Thirty of these pins, 12° apart on a wheel rim 37.8 mm across, pull carrier tape through a flat track, so 40 machines a year take 1,200. Each stands in a radial hole 1.0 mm across and 3.2 mm deep, and at the top of the wheel the 0.3 mm thick tape passes 0.05 to 0.35 mm above the rim, with 1.5 mm holes every 4 mm that the pin should fill closely yet enter and leave freely; the slot over the tape is 2.2 mm wide and the space above the rim 2.1 mm high. If one pin pulls alone at the motor's peak torque, it carries 0.95 N m / 0.0191 m = 50 N at the tape, and the tape rubs on it at every turn.

The pin is turned from stainless 420 and hardened to 52 HRC, because the tape's holes rub on it at every turn.

A 1.42 mm head, straight for the first 0.4 mm, fills the 1.5 mm hole through the tape's whole thickness. Above that it tapers to 0.7 mm at 1.5 mm height. The taper is needed by the neighbouring pins, which lean at 12°: such a pin crosses the tape's upper face at 19.25 x tan 12° = 4.09 mm, 0.09 mm off the hole's centre. A straight pin, leaning, would reach 0.71 / cos 12° = 0.73 mm along the tape from its axis and need 0.09 + 0.73 = 0.82 mm there, and the hole's radius is 0.75 mm.

The 0.98 mm shank leaves a film's room for retaining compound and is 2.5 mm long, so the head's shoulder meets the rim before the shank meets the bottom and sets the height. With 50 N acting 0.2 mm above the rim, the shank bends at 50 x 0.2 / (π x 0.98³/32) = 108 MPa.

CAD program (FreeCAD, mm):

```python
"""Sprocket pin."""

import FreeCAD as App
import Part
from FreeCAD import Vector

PIN_D = 1
PIN_HEAD = 1.42
PIN_ROOT = 2.5
PIN_PROUD = 1.5
PIN_SHANK = PIN_D - 0.02


def make_sprocket_pin():
    points = [(0, -PIN_ROOT), (0.35, -PIN_ROOT), (PIN_SHANK / 2, 0.2 - PIN_ROOT), (PIN_SHANK / 2, 0),
              (PIN_HEAD / 2, 0), (PIN_HEAD / 2, 0.4), (0.35, PIN_PROUD), (0, PIN_PROUD)]
    profile = Part.makePolygon([Vector(x, 0, z) for x, z in points + points[:1]])
    return Part.Face(profile).revolve(Vector(0, 0, 0), Vector(0, 0, 1), 360)


result = make_sprocket_pin()
Part.show(result)
```
